- Joins a rubber tyre to a small robot's drive shaft; pulled off and refitted at each drive repair.
- z = 0 at the wheel's middle plane, positive outward.
- Shaft: acetal, 5.4 mm with two flats 3.6 mm apart, true at z = -11.3, tapering 0.6° per side towards its tip at z = -7.3. Flats start at z = -15.5.
- Drive carrier: its face is at z = -14.2, with an opening 13.4 mm wide round the shaft.
- Tyre: two beads, 49.3 mm bore when relaxed, outer faces 23.2 mm apart. Outside them it leaves room for flanges 54 mm in diameter and 1.4 mm thick.
- Loads: 25 N down when a pupil leans on the robot; 0.064 N m.
- 4,000 a year, indoors.

ABS is tough enough for knocks and moulds cleanly with thin walls. Two slides form the tyre's bed: 50.8 mm in diameter, so the beads stretch 3%, between 54 mm flanges.

A 1.5 mm barrel carries the bed. A dished face, 2.4 mm thick, joins it to the boss through five spokes 10.5 mm wide. A thin rib behind each spoke stiffens it against side knocks. Inside corners have 1 mm blends and rib roots 0.75 mm.

The boss enters the carrier's opening by 0.6 mm to gain grip, which gives 7.5 mm on the shaft. The bore follows the shaft's taper with 0.1 mm clearance. Four ramped ribs close that gap and bite 0.04 mm, so the wheel presses on by hand force and needs no screw. The ribs wear with each refit, and nothing else keeps the wheel on, so a hub that slides on without a firm push must be replaced.

Beyond the shaft a 2.8 mm core hole continues almost to the face, which avoids a thick lump that would sink.

CAD program (CadQuery, mm):

```python
"""Wheel hub."""

from math import dist, radians, tan
import cadquery as cq

DRIVE_X = 40.5  # the drive's own zero, from the robot's middle; SHAFT_TIP and SHAFT_GAUGE are measured from it
WHEEL_X = 66.3  # middle of each wheel
DRAFT = 0.6
SHAFT_D = 5.4
SHAFT_FLATS = 3.6
SHAFT_TIP = 18.5
SHAFT_GAUGE = 14.5
RIM_HALF, FLANGE_R, FLANGE_T, BARREL_R, BARREL_WALL = 13, 27, 1.4, 25.4, 1.5
FACE = [(0, 10.8), (6, 10.8), (9, 12.6), (10.5, 12.6), (22.5, 11), (23.4, RIM_HALF)]  # dished spoke face: r, z
FACE_T, FACE_BLEND = 2.4, 3
SPOKES, SPOKE_W, WINDOW_R = 5, 10.5, (11.5, 22)
BOSS_D, BOSS_END, BORE_D, BORE_FLATS = 9, -14.8, SHAFT_D + 0.1, SHAFT_FLATS + 0.1  # the bore is 0.1 larger than the shaft
CRUSH_D, CRUSH_BITE, CRUSH_L, CRUSH_RAMP = 0.6, 0.04, 5.5, 1.2  # four ribs in the bore grip the shaft
RIB_T = 1.3
WALL_BLEND, RIB_BLEND = 1, 0.75  # inside corners behind the spoke face, and the ribs' roots


def turned(profile):
    """A solid of revolution about z from (r, z) corners."""
    return cq.Workplane("XZ").polyline(profile).close().revolve(360, (0, 0, 0), (0, 1, 0))


def double_flat(d, flats, start, length):
    """A round pin with two flats that narrows from its start."""
    plane = cq.Workplane("XY", origin=(0, 0, start))
    flat = plane.rect(d + 1, flats).extrude(length, taper=DRAFT)
    pin = cq.Workplane("XY", origin=(0, 0, start)).circle(d / 2).extrude(length, taper=DRAFT)
    return pin.intersect(flat)


def drafted(size, z):
    """A size of the shaft, or of the wheel's bore, at z from the drive's own zero (the hub's z plus 25.8)."""
    return size + 2 * (SHAFT_GAUGE - z) * tan(radians(DRAFT))


def hub_windows():
    return (
        cq.Sketch()
        .circle(WINDOW_R[1])
        .circle(WINDOW_R[0], mode="s")
        .parray(WINDOW_R[1] / 2, 0, 360, SPOKES)
        .rect(WINDOW_R[1] + 2, SPOKE_W, mode="s")
        .reset()
        .vertices()
        .fillet(1)
        .reset()
    )


def circles_at(corners):
    """Picks the circles about z that run through the (r, z) corners."""
    return lambda e: any(dist((e.radius(), e.Center().z), c) < 0.01 for c in corners)


def away_from(edges):
    """Picks the edges that don't run along any of the given ones."""
    known = cq.Compound.makeCompound(edges)
    return lambda e: cq.Vertex.makeVertex(*e.positionAt(0.4).toTuple()).distance(known) > 0.001


seat, stop = RIM_HALF - FLANGE_T, DRIVE_X + SHAFT_TIP - WHEEL_X
inner = BARREL_R - BARREL_WALL
under = [(r, z - FACE_T) for r, z in FACE[1:-1]]

hub = turned([*FACE, (FLANGE_R - 0.5, RIM_HALF), (FLANGE_R, RIM_HALF - 0.5), (FLANGE_R, seat + 0.1), (BARREL_R, seat),
              (BARREL_R, -seat), (FLANGE_R, -seat - 0.1), (FLANGE_R, 0.5 - RIM_HALF), (FLANGE_R - 0.5, -RIM_HALF), (inner + 0.15, -RIM_HALF), (inner - 0.15, under[-1][1]),
              *under[::-1], (BOSS_D / 2 + 0.1, under[0][1]), (BOSS_D / 2 - 0.2, BOSS_END), (0, BOSS_END)])
hub = hub.edges("%CIRCLE").filter(circles_at(FACE[1:4])).fillet(FACE_BLEND)
corners = [(BOSS_D / 2 + 0.1, under[0][1]), *under, (inner - 0.15, under[-1][1])]
hub = hub.edges("%CIRCLE").filter(circles_at(corners)).fillet(WALL_BLEND)

narrowing = 4 * RIM_HALF * tan(radians(DRAFT))
wedge = (
    cq.Workplane("XY", origin=(0, 0, RIM_HALF))
    .rect(3 * FLANGE_R, RIB_T + 0.15)
    .workplane(offset=-2 * RIM_HALF)
    .rect(3 * FLANGE_R - narrowing, RIB_T + 0.15 - narrowing)
    .loft()
)
rib = (
    cq.Workplane("XZ")
    .polyline([(BOSS_D / 2 - 1, -2), (BOSS_D / 2 + 1, -2), (WINDOW_R[0], 4), (inner + 0.5, 4), (inner + 0.5, under[-1][1] + 1),
               *[(r, z + 1) for r, z in under[::-1]], (BOSS_D / 2 - 1, under[0][1] + 1)])
    .close()
    .extrude(RIB_T, both=True)
    .intersect(wedge)
)
ribs = cq.Workplane("XY").newObject(
    [rib.val().moved(cq.Location((0, 0, 0), (0, 0, 1), i * 360 / SPOKES)) for i in range(SPOKES)]
)
rib_roots = away_from(hub.edges().vals() + ribs.edges().vals())
hub = hub.union(ribs).edges().filter(rib_roots).fillet(RIB_BLEND)

hub = hub.cut(cq.Workplane("XY").placeSketch(hub_windows()).extrude(RIM_HALF))

mouth = BOSS_END + WHEEL_X - DRIVE_X
hub = hub.cut(double_flat(drafted(BORE_D, mouth), drafted(BORE_FLATS, mouth), BOSS_END, stop - BOSS_END))
hub = hub.newObject(hub.faces("<Z").val().innerWires()[0].Edges()).chamfer(0.4)

across, along = (drafted(size, SHAFT_TIP) / 2 - CRUSH_BITE + CRUSH_D / 2 for size in (SHAFT_D, SHAFT_FLATS))
end = CRUSH_D / 2 - CRUSH_L * tan(radians(DRAFT))
crush = turned([(0, 0), (CRUSH_D / 2, 0), (end, -CRUSH_L), (end / 3, -CRUSH_L - CRUSH_RAMP), (0, -CRUSH_L - CRUSH_RAMP)])
for x, y in ((across, 0), (-across, 0), (0, along), (0, -along)):
    hub = hub.union(crush.translate((x, y, stop)))

hub = hub.cut(
    cq.Workplane("XY", origin=(0, 0, stop)).circle((SHAFT_FLATS - 0.8) / 2).extrude(under[0][1] - stop, taper=DRAFT)
)

result = hub
```
